Top platform of a racing quadcopter, over the electronics bay. Datum: craft centre, x across, y to the tail.

It must:
- rest on eight M3 posts, 5 mm across, at (±17, -76.5), (±17, ±27.5) and (±15.5, 76.5);
- hold four rubber mounts at (±12.25, -61.5) and (±12.25, -34.5), with 6.5 mm necks grooved for 1.6 mm sheet and 11.2 mm flanges; they carry an 80 g camera;
- carry a 200 g battery behind the camera on a 20 mm strap, up to 9 g on landing;
- take the 9 x 1.6 mm square tabs of an upright plate at (±9.6, ±71);
- let leads through, without shorting them or screening aerials;
- leave a straight 2 mm hexagon key free access to bolts below at (±24.2, ±53.8) and (±28.3, ±42.5);
- stay clear of 127 mm propellers on axes at (±100, ±75).

Made by a circuit-board shop, without dies, 5,000 a year.

The rubber mounts' grooves fix the thickness at 1.6 mm, and the need for insulation and radio transparency points to FR4. Strength is ample. At 9 g the battery pushes with about 18 N between posts 55 mm apart, where the cross slots leave about 25 mm of sheet: 18 × 55/4 / (25 × 1.6²/6) = 23 MPa.

The hexagon key sets the width. The deck is 47 mm wide in the middle and narrows toward both ends. At y = -53.8 its edge is at x = 22.3, so the key, 1.15 mm in radius over its corners, passes the bolt axis at 24.2 with 0.7 mm to spare. The propellers then clear the edge by 15 mm.

Strap slots 26.5 mm long take the 20 mm strap in two places. Three waisted windows and two cross slots pass leads. The front window leaves the mounts' flanges fully supported. Everything is drilled and routed in one sheet, and the mounts' holes must be free of burrs that would cut the rubber.

The model, in FreeCAD:

```python
"""Deck."""

import math

import FreeCAD as App
import Part
from FreeCAD import Vector

PLATE_T = 1.6
M3_CLEAR = 3.2
POST_PAIRS = [(17, -76.5), (17, -27.5), (17, 27.5), (15.5, 76.5)]
WINDOW_R = 1.5
TAB_X, TAB_Y = 9.6, 71
TAB_RELIEF_PITCH, TAB_SLOT_W, TAB_RELIEF = 7.6, 1.8, (3.4, 2)
DECK = [(0, -86.5, 40), (21, -83.3, 5), (23.5, -28, 200), (23.5, 28, 150), (18, 84.3, 4), (0, 87.2, 40)]
DECK_WINDOWS = [(-46, 30), (1, 30), (51.5, 37)]  # middle, and length from point to point
DECK_WINDOW_W, DECK_WINDOW_POINT, DECK_WINDOW_R, WAIST_W, WAIST_R = 10.8, 5, 1.3, 6.6, 40
CROSS_SLOT, CROSS_SLOTS_Y = (22, 9.5), (-23.5, 25)
STRAP_X, STRAP_W, STRAP_L, STRAPS_Y = 13, 2.5, 26.5, (1.5, 52.5)
TAIL_HOLE_D, TAIL_HOLE_Y = 2, 81.5
MOUNT_Y = -48
DAMPER_PITCH_X = 24.5
DAMPER_PITCH_Y = 27
CAMERA_SLOT_W = 1.8
CAMERA_SLOT_L = 13
DAMPER_NECK_D = 6.5
POSTS = [(side * x, y) for x, y in POST_PAIRS for side in (-1, 1)]
DAMPERS = [(side * DAMPER_PITCH_X / 2, MOUNT_Y + end * DAMPER_PITCH_Y / 2) for end in (-1, 1) for side in (-1, 1)]


def symmetric(half):
    """A plate from the corners of one half, mirrored about the Y axis, each corner rounded."""
    other = [(-x, y, r) for x, y, r in reversed(half)]
    corners = half + [corner for corner in other if corner not in half]
    points = [Vector(x, y, 0) for x, y, _ in corners]
    arcs = []
    for i, (_, _, r) in enumerate(corners):
        point = points[i]
        back = (points[i - 1] - point).normalize()
        ahead = (points[(i + 1) % len(points)] - point).normalize()
        inward = (back + ahead).normalize()
        angle = back.getAngle(ahead) / 2
        setback = r / math.tan(angle)
        arcs.append((point + back * setback, point + inward * (r / math.sin(angle) - r), point + ahead * setback))
    edges = []
    for i, arc in enumerate(arcs):
        edges.append(Part.LineSegment(arcs[i - 1][2], arc[0]).toShape())
        edges.append(Part.Arc(*arc).toShape())
    return Part.Face(Part.Wire(edges)).extrude(Vector(0, 0, PLATE_T))


def slot(length, width):
    """A round-ended slot along Y."""
    r, y = width / 2, (length - width) / 2
    wire = Part.Wire([
        Part.LineSegment(Vector(r, -y, 0), Vector(r, y, 0)).toShape(),
        Part.Arc(Vector(r, y, 0), Vector(0, y + r, 0), Vector(-r, y, 0)).toShape(),
        Part.LineSegment(Vector(-r, y, 0), Vector(-r, -y, 0)).toShape(),
        Part.Arc(Vector(-r, -y, 0), Vector(0, -y - r, 0), Vector(r, -y, 0)).toShape(),
    ])
    return Part.Face(wire).extrude(Vector(0, 0, PLATE_T))


def tab_slot():
    """A slot with a relief across each end, so that a square tab seats in it."""
    middle = Part.makeBox(TAB_RELIEF_PITCH, TAB_SLOT_W, PLATE_T, Vector(-TAB_RELIEF_PITCH / 2, -TAB_SLOT_W / 2, 0))
    reliefs = [slot(*TAB_RELIEF).translated(Vector(side * TAB_RELIEF_PITCH / 2, 0, 0)) for side in (-1, 1)]
    return middle.fuse(reliefs).removeSplitter()


def deck_window(length):
    """A waisted window with a point at each end."""
    tip, corner = length / 2, length / 2 - DECK_WINDOW_POINT
    return symmetric([(0, -tip, DECK_WINDOW_R), (DECK_WINDOW_W / 2, -corner, DECK_WINDOW_R), (WAIST_W / 2, 0, WAIST_R),
                      (DECK_WINDOW_W / 2, corner, DECK_WINDOW_R), (0, tip, DECK_WINDOW_R)])


def hole(diameter, x, y):
    return Part.makeCylinder(diameter / 2, PLATE_T, Vector(x, y, 0))


outline, tab = symmetric(DECK), tab_slot()

# windows, cross slots, strap slots and tab slots
cuts = [deck_window(length).translated(Vector(0, y, 0)) for y, length in DECK_WINDOWS]
cross_w, cross_h = CROSS_SLOT
cross_slot = symmetric([(cross_w / 2, -cross_h / 2, WINDOW_R), (cross_w / 2, cross_h / 2, WINDOW_R)])
cuts += [cross_slot.translated(Vector(0, y, 0)) for y in CROSS_SLOTS_Y]
strap_slot = slot(STRAP_L, STRAP_W)
cuts += [strap_slot.translated(Vector(side * STRAP_X, y, 0)) for y in STRAPS_Y for side in (-1, 1)]
camera_slot = slot(CAMERA_SLOT_L, CAMERA_SLOT_W)
cuts += [camera_slot.translated(Vector(side * DAMPER_PITCH_X / 2, MOUNT_Y, 0)) for side in (-1, 1)]
cuts += [tab.translated(Vector(side * TAB_X, end * TAB_Y, 0)) for side in (-1, 1) for end in (-1, 1)]

cuts += [hole(M3_CLEAR, x, y) for x, y in POSTS]
cuts += [hole(DAMPER_NECK_D, x, y) for x, y in DAMPERS]
cuts.append(hole(TAIL_HOLE_D, 0, TAIL_HOLE_Y))

result = outline.cut(cuts)
Part.show(result)
```
